Each hair claw wears a pink daisy on both of its outer sides, so 200,000 are needed a year, and one version has to suit left and right. The daisy is fixed to a flat oval pad, 31 mm by 25.5 mm, over a round peg that is 4 mm across at its foot, 1.5 mm high and tapers by 5° a side; taken from the peg, the pad's centre lies 4 mm forward and 2 mm up. It should measure at least 35 mm across and stand no more than 10 mm off the pad, or it sticks out past the handles; hair slides over it daily, the bathroom is damp, and the maker's tools have to stay simple.

A plain two-plate tool can mould this in pink ABS if nothing undercuts. The parting therefore follows the dished flower through the edges of its petals, and every recess in the back tapers.

The flower is 43 mm across with 16 round-edged petals, joined behind by a web so that they don't stand as separate fingers. The dish lifts the petals clear of the pad's rim, and the whole stands about 6 mm high. A flat 20 mm hub gives the cement a broad seat.

The socket is 4.3 mm wide and 1.8 mm deep, which leaves 0.15 mm a side and 0.3 mm over the peg for cement. Because peg and socket are round, the same daisy fits either side. The domed centre is 4.8 mm high and would sink if solid, so a ring 1.6 mm deep is cored out around the socket.

CAD program (FreeCAD, mm):

```python
"""Daisy."""

import FreeCAD as App
import Part
from FreeCAD import Vector
from math import cos, hypot, pi, radians, sin, sqrt, tan, tanh

PEG_D, PEG_H, PEG_DRAFT = 4, 1.5, 5  # locates the daisy
DAISY_D = 43
PETALS = 16
HUB_D = 20
HUB_H = 0.9
HUB_TAPER = 0.1
DISH = [(0, 1.9), (6, 1.9), (10, 2.2), (15, 3.3), (19, 4.4), (21.5, 5.2), (45, 12)]  # radius, height of the middle surface
PETAL = [(5, -1.2, 1.2, 1.8), (10, -2.4, 2.4, 2.1), (15, -3.5, 3.5, 2.5), (18, -4, 4, 2.6), (DAISY_D / 2, -2.8, 2.8, 2)]  # radius, edges, thickness
PETAL_BULGE, WEB_R, WEB_CROWN = 0.2, 17.5, 14  # a petal's face is fuller than its back, and a crowned web joins the backs
EYE_D, EYE_RIM, EYE_H, WELL_D, BOSS_D, WELL_DEPTH, CEMENT = 14, 3.4, 4.8, 11, 6.8, 1.6, 0.3  # the flower's centre and its coring


def smooth(rows, t):
    """The other columns of rows, on a smooth curve, where the first column is t."""
    i = min(max(sum(r[0] <= t for r in rows), 1), len(rows) - 1)
    o, a, b, c = rows[max(i - 2, 0)], rows[i - 1], rows[i], rows[min(i + 1, len(rows) - 1)]
    h = b[0] - a[0]
    u = (t - a[0]) / h
    return [a[k] + (b[k] - a[k]) * ease(u, 0, 1)
            + h * u * (1 - u) * ((1 - u) * (b[k] - o[k]) / (b[0] - o[0]) - u * (c[k] - a[k]) / (c[0] - a[0])) for k in range(1, len(a))]


def ease(t, start, end):
    """Rises smoothly from 0 at start to 1 at end."""
    u = min(max((t - start) / (end - start), 0), 1)
    return u * u * (3 - 2 * u)


def rounding(angle, slimness):
    """Rises from 0 to 1 as the round end of a body does that is slimness times as long as thick."""
    return tanh(sqrt(slimness) * sin(angle)) / tanh(sqrt(slimness))


def on_dish(y, x, height=0):
    """A point at a height over the daisy's middle surface."""
    return Vector(x, y, smooth(DISH, hypot(x, y))[0] + height + PETAL_BULGE * height ** 2)


def blade(rows, surface, sections=28, points=32):
    """A petal with round edges and ends, lofted through its rows on a curved surface."""
    start, length, rings = rows[0][0], rows[-1][0] - rows[0][0], []
    for i in range(sections):
        along = pi * (i + 0.3) / (sections - 0.4)
        z = start + length * (1 - cos(along)) / 2
        front, back, thick = smooth(rows, z)
        wide, high = (size / 2 * rounding(along, length / size) for size in (back - front, thick))
        ring = [surface((front + back) / 2 + wide * cos(a), z, high * rounding(a, wide / high))
                for a in (2 * pi * (k / points - 0.25) for k in range(points))]
        curve = Part.BSplineCurve()
        curve.interpolate(Points=ring, PeriodicFlag=True, Parameters=[float(k) for k in range(points + 1)])
        rings.append(Part.Wire([curve.toShape()]))
    return Part.makeLoft(rings, True, False, False, 8)  # solid, smooth, open, up to degree 8


def radius_arc(start, end, radius):
    """An arc in the XZ plane that bulges to the left on the way from start to end."""
    chord = end - start
    sag = radius - sqrt(radius ** 2 - (chord.Length / 2) ** 2)
    middle = (start + end) * 0.5 + Vector(-chord.z, 0, chord.x) * (sag / chord.Length)
    return Part.Arc(start, middle, end).toShape()


def drafted(diameter, height, draft):
    """A round body on the XY plane that narrows upwards by the draft angle."""
    return Part.makeCone(diameter / 2, diameter / 2 - height * tan(radians(draft)), height)


hub, rim = on_dish(0, HUB_D / 2).z, on_dish(0, WEB_R).z
eye_drop = EYE_H - EYE_RIM
eye_r = ((EYE_D / 2) ** 2 + eye_drop ** 2) / (2 * eye_drop)  # level at the axis

web_edge = Vector(WEB_R, 0, rim)
hub_edge = Vector(HUB_D / 2, 0, HUB_H)
eye_top = Vector(0, 0, EYE_H)
eye_edge = Vector(EYE_D / 2, 0, EYE_RIM)
underside = Part.makePolygon([hub_edge, Vector(HUB_D / 2 - HUB_TAPER, 0, 0), Vector(0, 0, 0), eye_top])
topside = Part.makePolygon([eye_edge, Vector(EYE_D / 2 + HUB_TAPER, 0, hub), Vector(HUB_D / 2, 0, hub), web_edge])
profile = Part.Wire(
    [radius_arc(web_edge, hub_edge, WEB_CROWN)]
    + underside.Edges
    + [radius_arc(eye_top, eye_edge, eye_r)]
    + topside.Edges
)
daisy = Part.Face(profile).revolve(Vector(0, 0, 0), Vector(0, 0, 1), 360)

petal = blade(PETAL, on_dish, 14, 16)
petals = [petal.rotated(Vector(0, 0, 0), Vector(0, 0, 1), 360 * i / PETALS) for i in range(PETALS)]
daisy = daisy.fuse(petals)

boss = drafted(BOSS_D, WELL_DEPTH, -PEG_DRAFT)
well = drafted(WELL_D, WELL_DEPTH, PEG_DRAFT).cut(boss)
socket = drafted(PEG_D + CEMENT, PEG_H + CEMENT, PEG_DRAFT)

result = daisy.cut(well).cut(socket)
Part.show(result)
```
